This piece links a prosthetic foot to the leg's tube and lets the workshop tilt one against the other.

Heights are above the flat seat of the foot's connector, a hardened four-sided pyramid on a dome. The dome has a 25 mm radius, centred at -16.5 mm. The pyramid's top is at 18 mm and is 17 mm across flats. Its flanks lean 14° and widen upward, and its corners are turned to 20 mm diameter. It is to be gripped on all four flanks at 13.5 mm, must tilt 7° any way, and must lock there.

The tube is 30 mm in diameter, and its end rests at 24 mm. The workshop must be able to turn it, fix it and take it out again.

The joint carries a 125 kg wearer and 147 N m from the forefoot, inside a sock, with sweat. Low mass matters. 400 a year.

Two grips share one body, turned from 7075 to save weight and then milled, drilled and slit. The metal is in the T73 temper, because in T6 it can crack in sweat under the lasting load of the screws. T73 resists such cracking and costs about a seventh of the strength. The upper part's wall can spare that: 147 N m stresses it to 76 MPa, under a fifth of the yield. A coat alone wouldn't do, as the screws wear it through in their threads. Bare metal would also pit, so the part gets a sealed anodic coat about 15 µm thick, put on after slitting to cover the cut faces too. It narrows the bore by about 0.01 mm, so the bore is gauged after coating. In the threads, thread lock on the screws keeps the sweat out.

At the bottom a ring with a 25 mm hollow radius sits on the dome. Above it the cavity is 14.25 mm in radius, because at 7° the pyramid's corner swings out to 14.0 mm. Four M8 set screws point square at the leaning flanks. Slackening one and driving its opposite tilts the foot. The boss round them widens to 52 mm, which gives each screw about 10 mm of thread. Aluminium needs that length.

The upper part is a 30 mm bore, 50 mm deep, with a wall of 2.5 mm. One 2 mm slit at the back runs down from the top and ends well above the tube's seat, so the lower part stays a closed ring. A collar, 13 mm high, stiffens the mouth and carries two lugs. One M5 screw between them closes the slit. It passes behind the bore, so the tube needs no hole.

CAD program (FreeCAD, mm):

```python
"""Tube adapter, of aluminium 7075-T73 with a sealed anodic coat of 0.015 mm, put on after slitting; sizes are after coating."""

import math
import FreeCAD as App
import Part
from FreeCAD import Vector

SIDES = (-1, 1)
DOME_R = 25
DOME_Z = -16.5
PYRAMID_TOP = 18
PYRAMID_AF = 17
FLANK = 14
GRIP_Z = 13.5
ANKLE_SCREW = 18
CAVITY_R, THROAT_R, THROAT_Z, SEAT_R = 14.25, 13, 14, 15.5
SEAT_Z = DOME_Z + math.sqrt(DOME_R**2 - SEAT_R**2)
SEAT_TOP = DOME_Z + math.sqrt(DOME_R**2 - THROAT_R**2)
GRIP_R = PYRAMID_AF / 2 - (PYRAMID_TOP - GRIP_Z) * math.tan(math.radians(FLANK))
PLATE_Z = 17
PYLON_D = 30
DRAIN_D = 24
SLIT = 2
TUBE_SEAT, ADAPTER_TOP, ADAPTER_R, COLLAR_R, COLLAR_H, COLLAR_LUG, COLLAR_Y, COLLAR_SCREW = 24, 74, 17.5, 19, 13, 26.5, 9, 20.5
ADAPTER_BOSS_R = 22.5  # at its lower rim
SAW_D, SAW_AT = 50, (-37, 54)  # where the slit runs out

GRIPS = [App.Placement(Vector(), App.Rotation(Vector(0, 0, 1), turn))
         * App.Placement(Vector(GRIP_R, 0, GRIP_Z), App.Rotation(Vector(0, 1, 0), 90 + FLANK))
         for turn in (0, 90, 180, 270)]  # z points out along each set screw
ADAPTER_BLANK = [(SEAT_R, SEAT_Z), (ADAPTER_BOSS_R, SEAT_Z), (ADAPTER_BOSS_R + (PLATE_Z - SEAT_Z) * math.tan(math.radians(FLANK)), PLATE_Z), (24, 20), (ADAPTER_R, 27), (ADAPTER_R, ADAPTER_TOP), (PYLON_D / 2 + 0.5, ADAPTER_TOP),
                 (PYLON_D / 2, ADAPTER_TOP - 0.5), (PYLON_D / 2, TUBE_SEAT), (DRAIN_D / 2, TUBE_SEAT), (DRAIN_D / 2, 21), (CAVITY_R, 21), (CAVITY_R, THROAT_Z), (THROAT_R, SEAT_TOP)]
COLLAR_AT = (-COLLAR_SCREW, ADAPTER_TOP - COLLAR_H / 2)
COLLAR_PORT = [(9, 22 - COLLAR_Y), (5.5, 20), (5, 31)]  # M5


def line(a, b):
    return Part.LineSegment(a, b).toShape()


def arc(a, middle, b):
    return Part.Arc(a, middle, b).toShape()


def collar_outline():
    root_r, corner_r = 3.2, 1
    root_y = COLLAR_Y + root_r
    root_x = -math.sqrt((COLLAR_R + root_r) ** 2 - root_y**2)
    corner_x = -COLLAR_LUG + corner_r
    flanks, on_circle, on_end = [], [], []
    for side in SIDES:
        # the root, between the round and the lug
        centre = Vector(root_x, side * root_y, 0)
        start = centre * (COLLAR_R / (COLLAR_R + root_r))
        end = Vector(root_x, side * COLLAR_Y, 0)
        middle = centre + ((start - centre) + (end - centre)).normalize() * root_r
        root = arc(start, middle, end)
        on_circle.append(start)
        # the flat and the corner of the lug
        flat_end = Vector(corner_x, side * COLLAR_Y, 0)
        bend = corner_r * math.sqrt(0.5)
        middle = Vector(corner_x - bend, side * (COLLAR_Y - corner_r + bend), 0)
        corner_end = Vector(-COLLAR_LUG, side * (COLLAR_Y - corner_r), 0)
        flanks.append([root, line(end, flat_end), arc(flat_end, middle, corner_end)])
        on_end.append(corner_end)
    lug_end = line(on_end[0], on_end[1])
    round_side = arc(on_circle[1], Vector(COLLAR_R, 0, 0), on_circle[0])
    return Part.Face(Part.Wire(flanks[0] + [lug_end] + flanks[1][::-1] + [round_side]))


collar = collar_outline().extrude(Vector(0, 0, COLLAR_H))
collar.translate(Vector(0, 0, ADAPTER_TOP - COLLAR_H))
collar = collar.cut(Part.makeCylinder(ADAPTER_R, ADAPTER_TOP))

corners = [Vector(r, 0, z) for r, z in ADAPTER_BLANK]
seat_middle_r = (THROAT_R + SEAT_R) / 2
seat_middle = Vector(seat_middle_r, 0, DOME_Z + math.sqrt(DOME_R**2 - seat_middle_r**2))
section = Part.Wire(Part.makePolygon(corners).Edges + [arc(corners[-1], seat_middle, corners[0])])
blank = Part.Face(section).revolve(Vector(0, 0, 0), Vector(0, 0, 1), 360)
adapter = collar.fuse(blank).removeSplitter()

for grip in GRIPS:
    screw = Part.makeCylinder(4, ANKLE_SCREW, Vector(0, 0, 2))  # M8
    adapter = adapter.cut(screw.transformed(grip.toMatrix()))

# the path of the slitting saw
saw_x, saw_z = SAW_AT
saw_r = SAW_D / 2
saw_top = 2 * ADAPTER_TOP - saw_z
left, right = Vector(saw_x - saw_r, -SLIT / 2, saw_z), Vector(saw_x + saw_r, -SLIT / 2, saw_z)
sides = Part.makePolygon([right, Vector(right.x, right.y, saw_top), Vector(left.x, left.y, saw_top), left])
run_out = arc(left, Vector(saw_x, -SLIT / 2, saw_z - saw_r), right)
saw = Part.Face(Part.Wire(sides.Edges + [run_out])).extrude(Vector(0, SLIT, 0))
adapter = adapter.cut(saw)

for d, depth in COLLAR_PORT:
    adapter = adapter.cut(Part.makeCylinder(d / 2, depth, Vector(COLLAR_AT[0], 20, COLLAR_AT[1]), Vector(0, -1, 0)))

result = adapter.removeSplitter()
Part.show(result)
```
